In a robot's forearm drive, a motor pinion turns a hollow shaft through this gear. Positions are along the shaft, from the free end of the gear's seat.
- Shaft: 52 mm seat from 0 to 22 mm, then a shoulder of 53.5 mm. A 5 × 5 × 18 parallel key stands 2 mm out of it.
- Pinion: 36 teeth, module 2, 20°, centre distance 96 mm, its teeth from −1 to 15 mm.
- Another gear's hub runs just in front of 0, at its own speed, so nothing may stand out there.
- The gear must not creep off the shoulder.
- 15.8 Nm rated, 34 Nm peak, reversing; up to 1,800 rpm in oil.
- 450 pieces a year.

A 96 mm centre distance at module 2 leaves 96 − 36 = 60 teeth. They are 14 mm wide, 1 mm less than the pinion at each end, so small axial errors don't narrow the contact.

The seat is 22 mm long, and I use the other 8 mm for a 72 mm hub. It stops on the shoulder and has room for an M5 set screw beside the teeth, a quarter turn from the keyway, which keeps the gear from creeping back. The front face stays flat toward the neighbouring gear.

The key carries the torque. At peak it sees 34 Nm / 26 mm = 1.3 kN, about 50 MPa on its flank. The blank is turned from 16MnCr5, broached, hobbed and case hardened for the flanks, and the bore is ground last so that it runs true on the shaft.

The model, in CadQuery:

```python
"""Roll wheel."""

from math import acos, cos, degrees, pi, radians, sin, tan
import cadquery as cq


def polar(radius, angle):
    return (radius * cos(radians(angle)), radius * sin(radians(angle)))


WRIST_MODULE = 2
WHEEL_TEETH = 60
WHEEL_WIDE = 14
WHEEL_LONG = 22
WHEEL_KEY = 5
KEY_DEPTH = 2.3  # DIN 6885: depth in the hub
SEAT = 52
HUB = SEAT + 20
SET_SCREW = 5
BACKLASH = 0.1


def half_gap(module, teeth, backlash, radius):
    """Half the angle between two involute teeth of 20 degrees, at a radius."""
    pitch_r, angle = module * teeth / 2, radians(20)
    pressure = acos(min(pitch_r * cos(angle) / radius, 1))
    return degrees((pi * module / 2 + backlash) / (2 * pitch_r) - tan(angle) + angle + tan(pressure) - pressure)


def tooth_gap(module, teeth, backlash, height):
    """The room between two teeth, on the x axis."""
    pitch_r = module * teeth / 2
    root_r, tip_r = pitch_r - 1.25 * module, pitch_r + 1.2 * module
    flank = [polar(r, half_gap(module, teeth, backlash, r)) for r in (root_r, pitch_r, tip_r)]
    other = [(x, -y) for x, y in flank]
    return (
        cq.Workplane("XY")
        .moveTo(*flank[0])
        .threePointArc(flank[1], flank[2])
        .lineTo(*other[2])
        .threePointArc(other[1], other[0])
        .close()
        .extrude(height)
    )


seat_r, hub_r = SEAT / 2, HUB / 2
tip_r = WRIST_MODULE * (WHEEL_TEETH + 2) / 2

wheel = (
    cq.Workplane("XZ")
    .moveTo(seat_r + 0.5, 0)
    .lineTo(tip_r - 1, 0)
    .lineTo(tip_r, 1)
    .lineTo(tip_r, WHEEL_WIDE - 1)
    .lineTo(tip_r - 1, WHEEL_WIDE)
    .lineTo(hub_r + 1, WHEEL_WIDE)
    .tangentArcPoint((hub_r, WHEEL_WIDE + 1), relative=False)
    .lineTo(hub_r, WHEEL_LONG - 1)
    .lineTo(hub_r - 1, WHEEL_LONG)
    .lineTo(seat_r + 0.3, WHEEL_LONG)
    .lineTo(seat_r, WHEEL_LONG - 0.3)
    .lineTo(seat_r, 0.5)
    .close()
    .revolve(360, (0, 0, 0), (0, 1, 0))
)

# a keyway under a tooth
keyway = cq.Workplane("XY").box(seat_r + KEY_DEPTH, WHEEL_KEY, WHEEL_LONG, centered=(False, True, False))
wheel = wheel.cut(keyway)

# set screw
set_screw = (
    cq.Workplane("XZ", origin=(0, hub_r, (WHEEL_WIDE + WHEEL_LONG) / 2))
    .circle(SET_SCREW / 2)
    .extrude((HUB - SEAT) / 2 + 1)
)
wheel = wheel.cut(set_screw)

# a tooth stands on the x axis
gap = tooth_gap(WRIST_MODULE, WHEEL_TEETH, BACKLASH, WHEEL_WIDE).val()
gaps = (
    cq.Workplane("XY")
    .polarArray(0, 180 / WHEEL_TEETH, 360, WHEEL_TEETH)
    .eachpoint(lambda loc: gap.moved(loc))
)
result = wheel.cut(gaps)
```
